- Gives grip to the driven wheel of a small indoor robot car.
- Fits a rigid plastic rim: a cylinder of 48.6 mm between two lips of 51 mm diameter. The lips are 1.4 mm thick, and the rim is 25 mm wide over them.
- Rolling diameter 65 mm, since the car's speed and distance counting depend on it.
- Carries 4.3 N at worst and passes on 2.5 N of drive, from 0.08 N m at the axle, in both directions.
- Smooth floors, dust, knocks against furniture.
- Pupils fit it by hand, with no glue.
- 40,000 a year.

With no glue allowed, the tyre has to hold itself by tension. Its seat is 47.5 mm in diameter on a 48.6 mm rim, so it is stretched by 2.3% and grips by friction, while the rim's lips keep it from walking off sideways. Natural rubber stretches over the 51 mm lips by hand and grips smooth floors.

Solid rubber would take over 30 cm3 for a load of only 4.3 N. I make it a hollow arch: a 2.7 mm wall under the crown, standing on two feet, each 2.4 mm wide on the rim. The crown is rounded by 0.7 mm and the shoulders run over the lips to the rim's full 25 mm.

Moulded at 65 mm, the tyre would miss the rolling diameter. On the rim the seat grows by 1.1 mm. A solid ring, which keeps its volume, would then measure √(65² + 48.6² − 47.5²) = 65.8 mm; the hollow arch flexes, and its crown grows by less. That makes up to 65.8 mm before any load, 1.2% too much for the distance counting. So I mould it at 64.2 mm, which the same sum brings to √(64.2² + 48.6² − 47.5²) = 65.0 mm at most. This may prove too small, by up to 0.8 mm before any load, but metal can still be taken out of the tread segments: the first tyres must be rolled on the rim under 4.3 N, and the segments cut deeper by half of what is missing from 65 mm.

The tread is 1 mm deep, which leaves 1.7 mm of wall beneath. Four grooves run all round, and thirty slanted grooves and shoulder notches on each side are offset by half a pitch.

It is pressed and cured in a mould with four tread segments. The open inside lets the soft tyre be stripped off the core.

The model, in FreeCAD:

```python
"""Tyre."""

import FreeCAD as App
import Part
from FreeCAD import Vector

SIDES = (1, -1)  # the tyre's two halves, toward +z and -z; z is its axis
TYRE_D, WHEEL_W = 64.2, 25  # the tyre as moulded; stretched on the rim, it grows toward 65
LIP_D = 51
LIP_T = 1.4
BARREL_D = 48.6
TYRE_WALL, TYRE_CROWN, TYRE_STRETCH = 2.7, 0.7, 1.1
TREAD_PITCHES, TREAD_DEPTH, TREAD_RINGS, TREAD_GROOVE = 30, 1, (1.7, 6.6), 1.1
SIPE, SIPE_PITCH = (0.6, 3), 3.2
ORIGIN, AXIS = Vector(0, 0, 0), Vector(0, 0, 1)


def polyline(*points):
    """Straight edges through (r, z) points in the XZ plane."""
    return Part.makePolygon([Vector(r, 0, z) for r, z in points]).Edges


def face(edges):
    """The flat face within a closed loop of edges."""
    return Part.Face(Part.Wire(Part.sortEdges(edges)[0]))


def tangent_arc(start, end, tangent):
    """An arc from start to end that leaves start along the unit vector tangent."""
    chord = end - start
    toward = tangent + chord / chord.Length
    middle = start + toward * (chord.Length / toward.dot(toward))
    return Part.Arc(start, middle, end).toShape()


def arched(top, shoulder, flank):
    """A crown arc from shoulder to shoulder, with a tangent arc down to each flank."""
    low, high = [Vector(shoulder[0], 0, way * shoulder[1]) for way in (-1, 1)]
    crown = Part.Arc(low, Vector(top, 0, 0), high).toShape()
    return [
        crown,
        tangent_arc(high, Vector(flank[0], 0, flank[1]), crown.tangentAt(crown.LastParameter)),
        tangent_arc(low, Vector(flank[0], 0, -flank[1]), crown.tangentAt(crown.FirstParameter) * -1),
    ]


def tyre_skin(inset):
    """The tyre's outer line from flank to flank, moved inward by inset."""
    half, top = WHEEL_W / 2 - inset, TYRE_D / 2 - inset
    shoulder, flank = (top - TYRE_CROWN, half - 2.6 + inset / 2), (top - 3.6 + inset / 2, half)
    return arched(top, shoulder, flank), flank


seat, lip, bead = (BARREL_D - TYRE_STRETCH) / 2, LIP_D / 2, WHEEL_W / 2 - LIP_T
(outside, flank), (under_tread, low_flank) = tyre_skin(0), tyre_skin(TREAD_DEPTH)
inner_top, inner_side = TYRE_D / 2 - TYRE_WALL, WHEEL_W / 2 - TYRE_WALL

edges = outside + arched(inner_top, (inner_top - 0.5, inner_side - 2), (inner_top - 2.6, inner_side))
for way in SIDES:
    edges += polyline(*[(r, way * z) for r, z in (flank, (lip, flank[1] - 0.3), (lip, bead + 0.2), (seat, bead), (seat, bead - 2.4), (inner_top - 2.6, inner_side))])
section = face(edges)

# all that lies above the floor of the grooves
layer = face(under_tread + polyline(low_flank, (low_flank[0], WHEEL_W), (TYRE_D, WHEEL_W), (TYRE_D, -WHEEL_W), (low_flank[0], -WHEEL_W), (low_flank[0], -low_flank[1])))

# four grooves all round
ring_faces = []
for ring in TREAD_RINGS:
    for way in SIDES:
        r1, r2 = TYRE_D / 2 - 3, TYRE_D / 2 + 3
        z1, z2 = way * ring - TREAD_GROOVE / 2, way * ring + TREAD_GROOVE / 2
        ring_faces.append(face(polyline((r1, z1), (r2, z1), (r2, z2), (r1, z2), (r1, z1))))
rings = Part.makeCompound(ring_faces).common(layer)

# the tread between the rings, over the half turn around +x
tread = layer.cut(Part.makeCompound(ring_faces)).rotated(ORIGIN, AXIS, -90).revolve(ORIGIN, AXIS, 180)

# one pitch of one side: a slanted groove, and a shoulder notch between two sipes
inner, outer = TREAD_RINGS
base = TYRE_D / 2 - 2.2
cutters = []
for outline in (
    ((-2.2, inner), (-1, inner), (1.6, outer), (0.4, outer)),
    ((-2.8, outer), (-1.5, outer), (-0.9, WHEEL_W / 2), (-1.8, WHEEL_W / 2)),
):
    points = [Vector(base, y, z) for y, z in outline]
    cutters.append(Part.Face(Part.makePolygon(points + points[:1])).extrude(Vector(4, 0, 0)))
for way in SIDES:
    corner = Vector(base, -1.4 + way * SIPE_PITCH / 2 - SIPE[0] / 2, WHEEL_W / 2 - 1 - SIPE[1] / 2)
    cutters.append(Part.makeBox(4, SIPE[0], SIPE[1], corner))
grooves = Part.makeCompound(cutters).common(tread)
other_side = grooves.mirror(ORIGIN, AXIS).rotated(ORIGIN, AXIS, 180 / TREAD_PITCHES)

tyre = section.cut(rings).revolve(ORIGIN, AXIS, 360)
pattern = []
for i in range(TREAD_PITCHES):
    for side in (grooves, other_side):
        pattern += side.rotated(ORIGIN, AXIS, i * 360 / TREAD_PITCHES).Solids
tyre = tyre.cut(pattern).removeSplitter()

result = tyre
Part.show(result)
```
